Each gripper finger of an underwater arm is a pair of 8 mm steel plates. On the narrower finger the plates must stand 28 mm apart, so that it can mesh inside the other finger, whose plates are 50 mm apart. The short fingers of one arm do so; the long ones of the other arm shut with their tips 6 mm short of each other.

Design the piece that ties the pair together along the finger:
- One M6 button screw, 16 mm long, comes through each plate from outside, both on one line.
- The plate's edge lies at least 16 mm from that screw.
- Lines and shackles are gripped against the finger, so the piece gets squeezed and scraped.
- Salt water, with no coating that can chip.

Three are needed in each vehicle, 12 a year.

A round bar with a thread in each end does this, turned from 316 like the plates so that no second metal corrodes beside them.

The length is the gap, 28 mm. The finger is then 44 mm over its plates, and the tip of a short one, which has no screw heads, passes between the other's with 3 mm on each side.

I make it 16 mm in diameter. That leaves 5 mm of wall round the M6 thread and a broad shoulder to keep the plates square, and it stays at least 8 mm inside their edge, so the plates take the scrapes first.

The screw reaches 16 - 8 = 8 mm into the bar. Each thread is 11 mm deep, so the screws clamp before they bottom. A 5 mm hole right through serves as the tap drill for both ends and lets chips and coolant out before the screws close it. Both ends have a 0.5 mm chamfer.

The part in CadQuery (millimetres):

```python
"""Narrow finger spacer."""

import cadquery as cq

NARROW_GAP = 28

length = NARROW_GAP
d = 16

spacer = (
    cq.Workplane("XY")
    .circle(d / 2)
    .extrude(length)
    .edges("%CIRCLE")
    .chamfer(0.5)
    .faces(">Z")
    .workplane()
    .hole(5)
    .faces("<Z")
    .workplane()
    .hole(6, 11)  # M6
    .faces(">Z")
    .workplane()
    .hole(6, 11)
)

result = spacer
```
